We need a seat for the robot's battery on its flat plastic deck. The battery is 181 mm long, 76 mm wide and 167 mm high, and weighs 5.9 kg. It is swapped between matches.

From the battery's centre, x along its length and y across, the deck has four 4.5 mm holes at x = ±100, y = ±24. It also has two slots at x = ±93, each 32 mm across and 5 mm along, for a 25 mm strap that goes under the deck and over the battery's length.

A collision stops the robot at 40 m/s², often along y, the driving direction. Other units stand on the deck from x = -115 and x = +120 outward. One tray is wanted.

Along y the battery pushes with 5.9 x 40 = 236 N, so the tray needs a wall on each long side. The strap holds the battery down and keeps it from sliding lengthwise, and the ends stay open.

One strip of 2 mm 5052-H32 sheet does this with two bends. The lips are 40 mm high. If the whole push came at a lip's top, its root would see about 75 MPa over the battery's length, under half of the sheet's yield.

The lips stand 80 mm apart inside, 2 mm clear of the battery on each side. The bends have an inside radius of 2 mm, so the flat floor is still 76 mm wide and a centred battery stands flat. If it is set or pushed off centre, its lower edge climbs a bend, by 2 mm at most, and the lip still stops it.

At 217 mm long, the tray reaches past the battery to the four screws and stays between the neighbouring units. Holes and strap slots are laser-cut with the blank.

The part in FreeCAD (millimetres):

```python
"""Battery tray. Here x runs across the battery and y along its length, the other way round from the brief; z = 0 is the underside, on the deck."""

import FreeCAD as App
import Part
from FreeCAD import Vector

SIDES = (-1, 1)
SHEET = 2
M4_HOLE = 4.5
BATTERY_AT, TRAY_HOLES = (125, -45), ((-100, -24), (-100, 24), (100, -24), (100, 24))
BATTERY, TRAY_LENGTH, TRAY_LIP, STRAP = (181, 76, 167), 217, 40, (25, 1.2)
TRAY_HALF, STRAP_SLOT = BATTERY[1] / 2 + 1.5 * SHEET, (STRAP[0] + 7, 5)
STRAP_SLOTS = [(BATTERY_AT[0] + s * (BATTERY[0] + STRAP_SLOT[1]) / 2, BATTERY_AT[1]) for s in SIDES]


def disc(d, z0, z1, at=((0, 0),)):
    """Cylinders along z."""
    return [Part.makeCylinder(d / 2, z1 - z0, Vector(x, y, z0)) for x, y in at]


def folded(half, lip, width, t=SHEET):
    """A strip of sheet, bent up at both sides at an inside radius of one thickness. half: from the centre to the middle surface of a side."""
    outer, inner = half + t / 2, half - t / 2
    corners = ((-outer, lip), (-outer, 0), (outer, 0), (outer, lip),
               (inner, lip), (inner, t), (-inner, t), (-inner, lip))
    points = [Vector(x, -width / 2, z) for x, z in corners]
    profile = Part.Face(Part.makePolygon(points + points[:1]))
    strip = profile.extrude(Vector(0, width, 0))
    for x, z, radius in ((outer, 0, 2 * t), (inner, t, t)):
        bends = [e for e in strip.Edges
                 if abs(abs(e.CenterOfMass.x) - x) < 1e-4
                 and abs(e.CenterOfMass.y) < 1e-4
                 and abs(e.CenterOfMass.z - z) < 1e-4]
        strip = strip.makeFillet(radius, bends)
    return strip


def slot(length, width, height, x, y):
    """A slot along x with round ends, its length taken overall, standing on z = 0."""
    r = width / 2
    h = length / 2 - r
    a, b = Vector(x - h, y - r, 0), Vector(x + h, y - r, 0)
    c, d = Vector(x + h, y + r, 0), Vector(x - h, y + r, 0)
    outline = Part.Wire([
        Part.LineSegment(a, b).toShape(),
        Part.Arc(b, Vector(x + h + r, y, 0), c).toShape(),
        Part.LineSegment(c, d).toShape(),
        Part.Arc(d, Vector(x - h - r, y, 0), a).toShape(),
    ])
    return Part.Face(outline).extrude(Vector(0, 0, height))


tray = folded(TRAY_HALF, TRAY_LIP, TRAY_LENGTH)
for hole in disc(M4_HOLE, 0, SHEET, [(v, u) for u, v in TRAY_HOLES]):
    tray = tray.cut(hole)
for x, _ in STRAP_SLOTS:
    tray = tray.cut(slot(*STRAP_SLOT, SHEET, 0, x - BATTERY_AT[0]))

result = tray
Part.show(result)
```
